The stator of our wind turbine's generator has 27 slots that open toward a magnet rotor, and each needs something to keep its wires in. The rotor's magnets pass 0.6 mm from the teeth, so a wire that creeps out is cut.

Measured from the rotor's axis, the teeth's lips end at radius 41.2 mm and leave a mouth 2.2 mm wide. Behind them the slot is lined; between the liner's legs it is 3.69 mm wide at that radius, and widens outward. Liners are 34 mm long and stand 2 mm out of the 30 mm core at both ends. The part slides in endwise over the finished coils, and whatever depth it takes is lost to copper. Varnish soaks the whole stator afterwards.

The alternating field crosses the mouth. The winding can reach some 170 °C in a long storm. We build 5,000 generators a year, so 135,000 pieces.

A flat strip is enough, since the teeth's lips already form a ledge. It is 3.69 mm wide, as the lined slot is at its narrowest, and so overlaps each lip by 0.75 mm. It can't pass the 2.2 mm mouth.

The material must neither conduct nor carry flux: a metal strip would heat in the changing field, and a magnetic one would lead flux from tooth to tooth past the coils. G10, glass cloth in epoxy, does neither, and is stiff enough at 0.8 mm to be pushed in over the wires from one end. Its epoxy softens in the worst storm heat, so its hold at 170 °C is to be tested.

It is 34 mm long, like the liners, so the wires stay covered to where they leave the slot. With a plain rectangular section, 135,000 pieces a year are simply cut to length from strip. The varnish fixes them.

The model, in build123d:

```python
"""Slot wedge. x points away from the rotor's axis, and x = 0 lies on the teeth's lips, at radius 41.2 mm; z runs along the slot from the liner's end."""

import math
from build123d import *

STATOR_BORE = 80
STACK_L = 30
SLOTS = 27
TOOTH_W = 5.4
TOOTH_TIP = 1.2
SLOT_IN = STATOR_BORE / 2 + TOOTH_TIP
SLOT_FLARE = math.pi / SLOTS  # of each flank, in radians
LINER_T, LINER_OVER, WEDGE_T = 0.25, 2, 0.8
LINER_L = STACK_L + 2 * LINER_OVER


def slot_half_width(r, inset):
    """Between parallel teeth the slot widens outward."""
    return r * math.tan(SLOT_FLARE) - (TOOTH_W / 2 + inset) / math.cos(SLOT_FLARE)


with BuildPart() as wedge:
    Box(WEDGE_T, 2 * slot_half_width(SLOT_IN, LINER_T), LINER_L, align=(Align.MIN, Align.CENTER, Align.MIN))

result = wedge.part
```
